When a fitter wires this servo motor he lifts the hood off its terminal box, and the joint must be hose-proof again afterwards. The land to be sealed follows the hood's outline: a 54 × 86 mm rectangle whose four corners are stepped in by 8.2 mm across and 9.5 mm along, to leave the hood's screws outside; the base's drafted rim lies 0.2 mm inside its straight sides. A lip 2.6 mm high stands on the base, its outer face 3.3 mm inside that stepped outline all the way round. Metal pads at the screws stop the hood 1 mm above the rim. The seal must stay on the base while the hood is off, and may see about 100 °C. One goes into each of 3,000 motors a year.

With the gap fixed at 1 mm by metal pads, a soft flat seal is enough. Closed-cell silicone sponge of 1.5 mm is squeezed by a third, recovers after the hood has been off, and stands the heat. It has an adhesive underside, so it stays on the base.

The ring uses the whole land. Its outer edge lies 0.1 mm inside the stepped outline, which is 0.1 mm past the base's drafted rim, and its inner edge 3.2 mm inside, 0.1 mm short of the lip. That makes it 3.1 mm wide, and the lip guides it while it is stuck down. It follows the steps at the corners, so the four screws need no seals of their own.

The corners are rounded, which keeps the narrow strip from tearing when it is peeled off its backing. One die cuts both edges.

The part in FreeCAD (millimetres):

```python
"""Hood gasket."""

import FreeCAD as App
import Part
from FreeCAD import Vector

BOX_W = 54
BOX_L = 86
GASKET_T = 1.5
HOOD_GASKET = (0.1, 3.2)  # its outer and inner edge from the box's side
POCKET_W, POCKET_L, POCKET_R = 8.2, 9.5, 3.4


def room_corners(wall):
    """The inside of the box in plan, a wall in from its sides and from the four screw pockets: x, y and corner radius."""
    w, l = BOX_W / 2 - wall, BOX_L / 2 - wall
    quarter = [(w, l - POCKET_L, 1.5), (w - POCKET_W, l - POCKET_L, POCKET_R + min(wall, HOOD_GASKET[1])), (w - POCKET_W, l, 1.5)]
    half = quarter + [(-x, y, r) for x, y, r in reversed(quarter)]
    return half + [(-x, -y, r) for x, y, r in half]


def box_room(wall):
    corners = room_corners(wall)
    points = [Vector(x, y, 0) for x, y, radius in corners]
    arcs = []
    for i, (x, y, radius) in enumerate(corners):
        # every corner is square
        corner = points[i]
        back = (points[i - 1] - corner).normalize()
        ahead = (points[(i + 1) % len(points)] - corner).normalize()
        centre = corner + (back + ahead) * radius
        middle = centre - (back + ahead).normalize() * radius
        arcs.append((corner + back * radius, middle, corner + ahead * radius))

    edges = []
    for i, arc in enumerate(arcs):
        edges.append(Part.LineSegment(arcs[i - 1][2], arc[0]).toShape())
        edges.append(Part.Arc(*arc).toShape())
    return Part.Face(Part.Wire(edges))


outer = box_room(HOOD_GASKET[0]).extrude(Vector(0, 0, GASKET_T))
inner = box_room(HOOD_GASKET[1]).extrude(Vector(0, 0, GASKET_T))
gasket = outer.cut(inner)

result = gasket
Part.show(result)
```
